The thumb of a powered hand presses objects against the fingers with 10.8 N. Its metal end needs a soft gripping face, 500 a year.

Measured from the thumb's last joint, x toward the tip and y out of the back:

- The metal's seat passes through (5.5, −10.5), (7.5, −6), (12, −3.8), (20, −4.4) and (27, −4.2), and runs out at the tip, x = 30.5.
- A keel 3 mm wide stands on it from x = 10 to 22; its edge slopes from y = −8 to −6.6.
- Links move behind x = 5, so nothing may reach there.
- The outside continues the metal, 15 mm wide at x = 10 and narrowing to the tip.
- Grip must hold on wet glass and cutlery. Sweat and soap reach it daily.

For wet glass I want a soft face with some depth, so that it spreads round the object. Silicone gives that and stands soap. The part is pressed, with a slide forming the face toward the metal, then bonded with primer.

Moving links keep the pad from wrapping round the thumb behind x = 5, so bond and keel must hold it. The seat curves up steeply at the rear, and there the pad butts against metal when an object drags it toward the root. A groove for the keel takes sideways shear.

Near x = 12 the rubber is about 8 mm deep beside the keel and 4 mm over it. Toward the tip it thins with the thumb, to roughly 3 mm over the keel's front end, which makes the tip firmer for picking up small things. The pad runs right to the end at 30.5 mm, so the edge of a coin meets rubber and not plated metal. Outside it is flush with the metal all round, which leaves no lip to catch and peel.

The part in CadQuery (millimetres):

```python
"""Thumb pad. X and Y run as in the brief, but from the thumb's root: the last joint lies at (64, 3)."""

import math
import cadquery as cq

KEEL_HALF = 1.5
TIP_ROWS = [(59, -8.2, 8.6, 7.4), (66, -9, 8, 7.6), (74, -9.2, 6.2, 7.6), (82, -7.6, 4.6, 7), (88, -5.8, 3.8, 5.8)]
TIP_END, TIP_KEEL = 94.5, (74, 86)
TIP_PAD_LINE = [(69.5, -7.5), (71.5, -3), (76, -0.8), (84, -1.4), (91, -1.2), (98, 0)]


def even(rows, count):
    """Rows at even steps, on curves that pass through the given ones and never overshoot them."""
    steps = [math.hypot(b[0] - a[0], max(abs(v - u) for u, v in zip(a[1:5], b[1:5]))) for a, b in zip(rows, rows[1:])]
    rates = [[(v - u) / h for u, v in zip(a, b)] for a, b, h in zip(rows, rows[1:], steps)]
    slopes = [rates[0], *([2 * p * q / (p + q) if p * q > 0 else 0 for p, q in zip(a, b)] for a, b in zip(rates, rates[1:])), rates[-1]]
    out = []
    for i in range(count):
        s, k = i * sum(steps) / (count - 1), 0
        while k < len(steps) - 1 and s > steps[k]:
            s, k = s - steps[k], k + 1
        t, h = s / steps[k], steps[k]
        out.append(tuple((1 + 2 * t) * (1 - t) ** 2 * a + t * (1 - t) ** 2 * h * p + t * t * (3 - 2 * t) * b + t * t * (t - 1) * h * q
                         for a, b, p, q in zip(rows[k], rows[k + 1], slopes[k], slopes[k + 1])))
    return out


def dome(row, depth, drop=0):
    """Rows that close a limb over depth beyond row, rising in Y by drop on the way."""
    x, y0, y1, z0, z1 = row
    y, z, out = (y0 + y1) / 2, (z0 + z1) / 2, []
    for f in (0.97, 0.9, 0.8, 0.65, 0.5, 0.35, 0.22, 0.12):
        far = math.sqrt(1 - f * f)
        out.append((x + depth * far, y + (y0 - y) * f + drop * far, y + (y1 - y) * f + drop * far, z + (z0 - z) * f, z + (z1 - z) * f))
    return out


def level(rows):
    """Rows (x, y0, y1, half width) of a limb that is the same on both sides of Z = 0."""
    return [(x, y0, y1, -half, half) for x, y0, y1, half in rows]


def limb(rows, n=2.0, count=22):
    """A smooth solid along X through rows (x, y0, y1, z0, z1). n: 2 an ellipse, 3 a full section."""
    turns = [math.radians(45 + 15 * k) for k in range(24)]
    unit = [(math.cos(t) / (r := (abs(math.cos(t)) ** n + abs(math.sin(t)) ** n) ** (1 / n)), math.sin(t) / r) for t in turns]
    sections = []
    for x, y0, y1, z0, z1 in even(rows, count):
        points = [cq.Vector(x, (y0 + y1 + a * (y1 - y0)) / 2, (z0 + z1 + b * (z1 - z0)) / 2) for a, b in unit]
        edge = cq.Edge.makeSpline(points, periodic=True, parameters=list(range(25)))
        sections.append(cq.Wire.assembleEdges([edge]))
    return cq.Workplane(obj=cq.Solid.makeLoft(sections))


def tip_skin():
    rows = level(TIP_ROWS)
    return limb(rows + dome(rows[-1], TIP_END - rows[-1][0], 0.6), 2.6, 24)


def tip_pad_side():
    return (
        cq.Workplane("XY")
        .workplane(offset=-15)
        .spline(TIP_PAD_LINE)
        .lineTo(TIP_PAD_LINE[-1][0], -15)
        .lineTo(TIP_PAD_LINE[0][0], -15)
        .close()
        .extrude(30)
    )


def tip_keel():
    return (
        cq.Workplane("XY")
        .workplane(offset=-KEEL_HALF)
        .polyline([(TIP_KEEL[0], 0), (TIP_KEEL[0], -5), (TIP_KEEL[1], -3.6), (TIP_KEEL[1], 0)])
        .close()
        .extrude(2 * KEEL_HALF)
        .edges("|Z")
        .filter(lambda e: e.Center().y < -1)
        .fillet(1)
    )


result = tip_skin().intersect(tip_pad_side()).cut(tip_keel())
```
